This link joins the shoulder and elbow of a desktop robot arm, 90 mm apart. Take x from the shoulder axis toward the elbow, and y along that axis. The link straddles a post 20 mm wide, y = ±10.

A motor plate seats at y = −20 with a block 22.8 × 12.2 × 4 mm centred at x = 5.3, an 11.6 mm collar on the axis, a 5.6 mm boss at x = 6.6, and 2 mm tapping screws at x = −8.6 and 19.2. An 8.8 mm square key, which stands on its corner and measures 9.02 mm over its crush ribs, enters from y = 18, and a 2 mm setting rod at x = −7.7, z = 5.4.

The elbow end fits between cheeks at y = −11.5 and 10.5. It holds a servo horn (hub 7.2 mm, arm 14 mm, its screw driven from +y) to y = −7.5, and turns on a 9 mm journal reaching in to y = 5. Bending is 0.156 N m. Every gram counts; 50 a year, indoors.

Low mass matters more than strength, so the link is a hollow beam 20 mm square with 1 mm walls, printed in PLA. Counting only 10 mm of the top and bottom walls beside a window slot, the stress is 156 / (10 × 1 × 19) = 0.8 MPa. Three sets of windows pierce the beam, with ribs beside them to carry the roof.

The shoulder end is a fork. Its near cheek is 8.5 mm thick and takes the motor plate's block, collar and screws; the far one is 7.5 mm thick, with a 9 mm square socket that stands on its corner. At the elbow end, the horn is pressed between five crush ribs in a pocket 2.5 mm deep, so it has no play. A 9.3 mm bore opposite runs on the journal, and a 5 mm way behind it admits the horn screw.

It prints lying flat, with the layers along the link. Socket and journal bore have sloped roofs. The hollow's roof slopes at its corners and is a flat bridge between them, 9 mm wide in the beam and up to 22.5 mm behind the fork, which PLA spans. So support is needed only in open pockets and windows.

The model, in build123d:

```python
"""Upper arm."""

import functools
import math
from build123d import *

UPPER_ARM_L = 90
LAYER = 0.2
RUN = 0.3  # running clearance of a journal, on its diameter
SIDE_PLAY = 0.5  # beside a piece that a horn holds along its axis
PUSH = 0.15
PRESS = 0.1  # interference, in all, of the horn between its crush ribs
CRUSH_RIB_R = 0.8
ROOF_SAG = 0.4  # room for the bridge over a hole that is printed lying
LEAD_IN = 0.5
THREAD_DEPTH = 1  # round printed threads
THREAD_PLAY = 0.25
SERVO_L = 22.8
SERVO_W = 12.2
SERVO_UP = 6.8
SERVO_MID = -5.3  # middle of the case from the output
SERVO_EAR_T = 2.5
SERVO_EAR_PITCH = 27.8
SERVO_EAR_HOLE = 2.2
SERVO_COLLAR_D = 11.6
SERVO_BUMP_D, SERVO_BUMP_X = 5.6, -6.6  # cover of the gear pin
HORN_HUB_D = 7.2
HORN_TOP = 15
HORN_REACH, HORN_ROOT_W, HORN_TIP_W = 14, 5.4, 3.8  # single arm
HORN_POCKET, HORN_LEAD_IN = 2.5, 1  # depth in a link
HORN_RIB_X, HORN_RIB_ANGLES = 11, (60, 180, 300)  # crush ribs beside the arm and round the hub
HORN_WEB = 1  # what the horn screw clamps to the horn
DRIVER_HOLE = 5  # way for the horn screw and its driver
PILOT_D, PILOT_DEPTH = 1.6, 7
EAR_HOLES = [(SERVO_MID + side * SERVO_EAR_PITCH / 2, 0) for side in (-1, 1)]
BEAM, EDGE_R, EDGE_CHAMFER = 20, 3, 1.6
TONGUE_END, TONGUE_CHAMFER = 10, 5.5
FORK_NEAR, FORK_FAR = 20, 18  # the cheeks' outer faces
GAP_NEAR, GAP_FAR = 11.5, BEAM / 2 + SIDE_PLAY  # their inner faces; the near one leaves room for a horn's hub, which only forks with a servo need
FORK_END, FORK_CHAMFER = 12, 4.5
CROTCH_X, CROTCH_GUSSET = 24.5, (2, 4.5)  # along x, along y
TAPER_FROM, TAPER_TO, TAPER_BLENDS = 23, 35, (3, 6)
LINK_WALL, LINK_ROOF = 1, 4.5  # the beam is hollow, with its roof's corners at 45 degrees
TONGUE_SOLID, HORN_WALL = 7, 3.5  # behind the pivot, and under the horn's arm
WINDOW_FIRST, WINDOW_PITCH, WINDOW_L, WINDOW_SIDE_W, WINDOW_TOP_W = 42, 15, 4.5, 9.2, 3.4
JOURNAL_D, JOURNAL_L = 9, 5
PIVOT_THREAD_R, PIVOT_PITCH = 5.4, 2.5  # mean radius
ZERO_HOLE_D, ZERO_HOLE_X, ZERO_HOLE_Z, ZERO_HOLE_DEPTH = 2.2, -7.7, 5.4, 2.4  # a 2 mm rod through the far cheek and into the post sets the shoulder's zero
KEY_SQUARE = 9
KEY_CORNER_R = 1
BOTTOM = (Align.CENTER, Align.CENTER, Align.MIN)
FORK_SERVO = Location(Plane((0, -FORK_NEAR - SERVO_EAR_T, 0), (-1, 0, 0), (0, 1, 0)))
FORK_PIVOT = Location(Plane((0, FORK_FAR, 0), (1, 0, 0), (0, -1, 0)))
ZERO_HOLE = Location(Plane((ZERO_HOLE_X, BEAM / 2 - ZERO_HOLE_DEPTH, ZERO_HOLE_Z), (1, 0, 0), (0, 1, 0)))


@functools.cache
def round_thread(mean_r, pitch, start, turns, inside=False):
    """A right-hand round thread along z, from start pitches on: an off-centre circle whose centre goes round once a pitch."""
    with BuildPart() as thread:
        for k in range(8 * start, 8 * (start + turns) + 1):
            with BuildSketch(Plane.XY.offset(k * pitch / 8)):
                with PolarLocations(THREAD_DEPTH / 2, 1, 45 * k, rotate=False):
                    Circle(mean_r + THREAD_PLAY / 2 * (1 if inside else -1))
        loft()
    return thread.part


def beam_section(width, height):
    """Rounded edges, which leave the faces that may lie on the bed at 45 degrees"""
    with BuildSketch() as section:
        Rectangle(width, height)
        chamfer(section.vertices(), EDGE_CHAMFER)
        fillet([v for v in section.vertices() if abs(v.X) > width / 2 - 0.01], EDGE_R)
    return section.sketch


def teardrop(radius, up, roof_only=False):
    """The section of a hole that is printed lying: toward the angle up, its roof rises at 45 degrees to a short bridge, and needs no support."""
    side, top = radius / math.sqrt(2), radius + ROOF_SAG
    with BuildSketch() as section:
        with Locations(Rot(0, 0, up)):
            Polygon((0, 0), (side, -side), (top, top - 2 * side), (top, 2 * side - top), (side, side), align=None)
            if not roof_only:
                Circle(radius)
    return section.sketch


def angle_of(up, place):
    """The angle at which a piece's printing direction lies in the plane of place."""
    plane = Plane(place)
    return math.degrees(math.atan2(plane.y_dir.dot(Vector(up)), plane.x_dir.dot(Vector(up))))


def horn_outline(grow=0.0):
    with BuildSketch() as outline:
        tip = HORN_REACH - HORN_TIP_W / 2
        Circle(HORN_HUB_D / 2 + grow)
        Polygon((0, -HORN_ROOT_W / 2 - grow), (tip, -HORN_TIP_W / 2 - grow), (tip, HORN_TIP_W / 2 + grow), (0, HORN_ROOT_W / 2 + grow), align=None)
        with Locations((tip, 0)):
            Circle(HORN_TIP_W / 2 + grow)
    return outline.sketch


@functools.cache
def horn_pocket(depth, floor=0.0):
    """Cut in the horn's coordinates: the horn is pressed straight in between five crush ribs, which leave it no play."""
    tip = HORN_REACH - HORN_TIP_W / 2
    flank = (HORN_ROOT_W + (HORN_TIP_W - HORN_ROOT_W) * HORN_RIB_X / tip) / 2
    rib = CRUSH_RIB_R - PRESS / 2
    outline, throat, mouth = horn_outline(PUSH), horn_outline(-PRESS), horn_outline(HORN_LEAD_IN - PRESS)
    with BuildPart() as pocket:
        with BuildSketch(Plane.XY.offset(HORN_TOP - depth)):
            add(outline)
            with Locations(*[(HORN_RIB_X, side * (flank + rib)) for side in (-1, 1)], *[Vector(HORN_HUB_D / 2 + rib, 0).rotate(Axis.Z, a) for a in HORN_RIB_ANGLES]):
                Circle(CRUSH_RIB_R, mode=Mode.SUBTRACT)
        extrude(amount=depth + floor)
        for z, section in ((0, mouth), (HORN_LEAD_IN, throat)):
            with BuildSketch(Plane.XY.offset(HORN_TOP - depth + z)):
                add(section)
        loft(ruled=True)
    return pocket.part


@functools.cache
def servo_seat(through, up=None):
    """Cut in a servo's coordinates, for a servo that enters output first or, as here, a motor plate with block, collar and boss of the same size: case pocket, collar window and two pilot holes.
    If it is printed lying, its roof, toward the angle up, is cambered, so that the marks of its support stay clear of the case"""
    length, width = SERVO_L + 2 * PUSH, SERVO_W + 2 * PUSH
    with BuildPart() as seat:
        with BuildSketch(Plane.XY.offset(SERVO_EAR_T)):
            with Locations((SERVO_MID, 0)):
                Rectangle(length, width)
            if up is not None:
                eaves, span = (length / 2, width) if round(up) % 180 == 0 else (width / 2, length)
                with Locations(Pos(SERVO_MID, 0) * Rot(0, 0, up)):
                    Polygon((0, -span / 2), (eaves + LAYER, -span / 2), (eaves + LAYER + ROOF_SAG, 0), (eaves + LAYER, span / 2), (0, span / 2), align=None)
        extrude(amount=SERVO_UP - SERVO_EAR_T + PUSH)
        with BuildSketch(Plane.XY.offset(SERVO_EAR_T)):
            with Locations((SERVO_MID, 0)):
                Rectangle(length + 2 * RUN, width + 2 * RUN)
        extrude(amount=RUN, taper=45)
        with BuildSketch(Plane.XY.offset(SERVO_UP)):
            Circle(SERVO_COLLAR_D / 2 + RUN)
            with Locations((SERVO_BUMP_X, 0)):
                Circle(SERVO_BUMP_D / 2 + RUN)
        extrude(amount=through + SERVO_EAR_T - SERVO_UP)
        with Locations(*[(x, y, SERVO_EAR_T) for x, y in EAR_HOLES]):
            Cylinder(PILOT_D / 2, PILOT_DEPTH, align=BOTTOM)
    return seat.part


@functools.cache
def tongue_cuts(up):
    """What is cut from every tongue round its pivot at the origin: the end corners, and the journal's bore at +y. up: its printing direction."""
    face, radius = FORK_PIVOT * Pos(0, 0, FORK_FAR - BEAM / 2), (JOURNAL_D + RUN) / 2
    bore, mouth = (teardrop(r, angle_of(up, face)) for r in (radius, radius + LEAD_IN))
    with BuildPart() as cuts:
        with BuildSketch(Plane.XZ):
            with Locations(*[(TONGUE_END, side * BEAM / 2) for side in (-1, 1)]):
                RegularPolygon(TONGUE_CHAMFER, 4)
        extrude(amount=BEAM, both=True)
        with BuildSketch(Plane(face)):
            add(bore)
        extrude(amount=JOURNAL_L + SIDE_PLAY)
        with BuildSketch(Plane(face)):
            add(mouth)
        extrude(amount=LEAD_IN + LAYER, taper=45)
    return cuts.part


@functools.cache
def fork_cuts(height, up):
    """What can be cut from a fork: the end corners, the motor's seat at -y and a thread at +y, which this link does without. up: its printing direction."""
    with BuildPart() as corners:
        with BuildSketch(Plane.XZ):
            with Locations(*[(-FORK_END, side * height / 2) for side in (-1, 1)]):
                RegularPolygon(FORK_CHAMFER - (BEAM - height) / 2, 4)
        extrude(amount=BEAM + FORK_NEAR, both=True)
    bore = round_thread(PIVOT_THREAD_R, PIVOT_PITCH, -1, math.ceil((FORK_FAR - GAP_FAR) / PIVOT_PITCH) + 2, inside=True)
    roof = teardrop(PIVOT_THREAD_R + THREAD_DEPTH / 2 + THREAD_PLAY, angle_of(up, FORK_PIVOT), roof_only=True)
    with BuildPart() as thread:
        add(bore)
        Cone(PIVOT_THREAD_R + THREAD_DEPTH, PIVOT_THREAD_R - THREAD_DEPTH, 2 * THREAD_DEPTH, align=BOTTOM)
        with BuildSketch(Plane.XY.offset(-1)):
            add(roof)
        extrude(amount=FORK_FAR - GAP_FAR + 2)
    return [corners.part, FORK_SERVO * servo_seat(FORK_NEAR - GAP_NEAR, angle_of(up, FORK_SERVO)), FORK_PIVOT * thread.part]


def square_socket(side, depth, lead_in):
    """Cut from z = 0 along z, for a square of the shoulder key, which is pressed in on its ribs. It stands on a corner, so that it prints lying as well."""
    with BuildPart() as socket:
        with BuildSketch():
            RectangleRounded(side, side, KEY_CORNER_R, rotation=45)
        extrude(amount=depth)
        for z, grow in ((0, lead_in), (lead_in, 0)):
            with BuildSketch(Plane.XY.offset(z)):
                RectangleRounded(side + 2 * grow, side + 2 * grow, KEY_CORNER_R + grow, rotation=45)
        loft(ruled=True)
    return socket.part


def link_room(length, up):
    """The hollow of a link, from behind the crotch to the tongue, less two ribs at each window, which carry the roof beside its slot, and a wall under the horn."""
    inner = BEAM / 2 - LINK_WALL
    start, neck, end = CROTCH_X + LINK_WALL, TAPER_TO - LINK_WALL / 2, length - TONGUE_SOLID
    share = (neck - start) / (TAPER_TO - TAPER_FROM)
    with BuildPart() as room:
        for x, near, far in ((start, inner + share * (FORK_NEAR - BEAM / 2), inner + share * (FORK_FAR - BEAM / 2)), (neck, inner, inner), (end, inner, inner)):
            with BuildSketch(Plane.YZ.offset(x)) as section:
                with Locations(((far - near) / 2, 0)):
                    Rectangle(near + far, 2 * inner)
                chamfer([v for v in section.vertices() if v.Y * up > 0], LINK_ROOF)
                chamfer([v for v in section.vertices() if v.Y * up < 0], EDGE_CHAMFER)
        loft(ruled=True)
        with Locations((length - HORN_REACH - HORN_LEAD_IN - LINK_WALL, -BEAM / 2, 0)):
            Box(HORN_REACH, HORN_WALL, BEAM, align=(Align.MIN, Align.MIN, Align.CENTER), mode=Mode.SUBTRACT)
        for x in window_places(length):
            with BuildSketch(Plane.YZ.offset(x)):
                foot, slot = -2 * LINK_WALL, WINDOW_TOP_W / 2
                for side in (-1, 1):
                    corners = [(BEAM / 2, foot), (BEAM / 2, BEAM / 2), (slot, BEAM / 2), (slot, foot + BEAM / 2 - slot)]
                    Polygon(*[(y * side, z * up) for y, z in corners[::side * up]], align=None)
            extrude(amount=WINDOW_L / 2 + LINK_WALL, both=True, mode=Mode.SUBTRACT)
    return room.part


def window_places(length):
    return range(WINDOW_FIRST, length - HORN_REACH, WINDOW_PITCH)


def link(length, up, far_hole=None):
    """A fork that carries the link's own motor, a hollow beam with windows, and a tongue for the next horn. It lies flat on the bed, with z = up * BEAM / 2 on top.
    far_hole is cut from the far cheek in place of a thread; here it is the key's socket."""
    half, end, upward = BEAM / 2, length + TONGUE_END, (0, 0, up)
    room, pocket, tongue = link_room(length, up), horn_pocket(HORN_POCKET), tongue_cuts(upward)
    corners, seat, thread = fork_cuts(BEAM, upward)
    cheek = beam_section(FORK_NEAR - GAP_NEAR, BEAM)
    way_in, funnel = (teardrop(DRIVER_HOLE / 2 + grow, angle_of(upward, FORK_SERVO)) for grow in (0, 2 * LEAD_IN))
    with BuildPart() as arm:
        with BuildSketch() as plan:
            Polygon((-FORK_END, -FORK_NEAR), (TAPER_FROM, -FORK_NEAR), (TAPER_TO, -half), (end, -half), (end, half), (TAPER_TO, half), (TAPER_FROM, FORK_FAR), (-FORK_END, FORK_FAR), align=None)
            for x, radius in zip((TAPER_FROM, TAPER_TO), TAPER_BLENDS):
                fillet([v for v in plan.vertices() if abs(v.X - x) < 0.01], radius)
        extrude(amount=half, both=True)
        # rounded edges, which leave the bed at 45 degrees
        chamfer([e for e in arm.edges() if abs(e.center().Z) > half - 0.01 and -FORK_END + 1 < e.center().X < end - 1], EDGE_CHAMFER)
        fillet([e for e in arm.edges() if abs(abs(e.center().Z) - half + EDGE_CHAMFER) < 0.01 and -FORK_END + 1 < e.center().X < end - 1], EDGE_R)
        with BuildSketch():  # the gap between the cheeks, with a lead-in at its mouth
            Polygon((-FORK_END, -GAP_NEAR - LEAD_IN), (2 * LEAD_IN - FORK_END, -GAP_NEAR), (CROTCH_X, -GAP_NEAR), (CROTCH_X, GAP_FAR - CROTCH_GUSSET[1]),
                    (CROTCH_X - CROTCH_GUSSET[0], GAP_FAR), (2 * LEAD_IN - FORK_END, GAP_FAR), (-FORK_END, GAP_FAR + LEAD_IN), align=None)
        extrude(amount=half, both=True, mode=Mode.SUBTRACT)
        with BuildSketch(Plane.YZ.offset(-FORK_END)):  # the near cheek's inner edges are round as well
            with Locations((-GAP_NEAR, 0)):
                Rectangle(2 * EDGE_R, BEAM)
            with Locations((-(FORK_NEAR + GAP_NEAR) / 2, 0)):
                add(cheek, mode=Mode.SUBTRACT)
        extrude(amount=FORK_END + CROTCH_X - CROTCH_GUSSET[0], mode=Mode.SUBTRACT)
        add(room, mode=Mode.SUBTRACT)
        with Locations(*[(x, 0, 0) for x in window_places(length)]):
            Box(WINDOW_L, WINDOW_TOP_W, BEAM, mode=Mode.SUBTRACT)
            with Locations((0, 0, -up * WINDOW_SIDE_W / 4)):  # one half of a side window is open, and the other shows the rib
                Box(WINDOW_L, BEAM, WINDOW_SIDE_W / 2, mode=Mode.SUBTRACT)
            with GridLocations(0, BEAM, 1, 2):
                Box(WINDOW_L, 2 * LINK_WALL, WINDOW_SIDE_W, mode=Mode.SUBTRACT)
        horn = Pos(length, 0, 0) * FORK_SERVO
        with BuildSketch(Plane(horn).offset(HORN_TOP + HORN_WEB)):
            add(way_in)
        extrude(amount=BEAM, mode=Mode.SUBTRACT)
        with Locations(horn):
            Cylinder(SERVO_EAR_HOLE / 2 + PUSH, HORN_TOP + HORN_WEB, align=BOTTOM, mode=Mode.SUBTRACT)
        with BuildSketch(Plane(horn).offset(FORK_NEAR + SERVO_EAR_T + half - JOURNAL_L - SIDE_PLAY)):  # a funnel for the horn screw
            add(funnel)
        extrude(amount=-2 * LEAD_IN - LAYER, taper=45, mode=Mode.SUBTRACT)
        for cut in [horn * pocket, Pos(length, 0, 0) * tongue, corners, seat, far_hole or thread]:
            add(cut, mode=Mode.SUBTRACT)
    return arm.part


blank = link(UPPER_ARM_L, 1, FORK_PIVOT * square_socket(KEY_SQUARE, FORK_FAR - GAP_FAR, LEAD_IN))
with BuildPart() as arm:
    add(blank)
    with Locations(ZERO_HOLE):
        Cylinder(ZERO_HOLE_D / 2, FORK_FAR, align=BOTTOM, mode=Mode.SUBTRACT)

result = arm.part
```
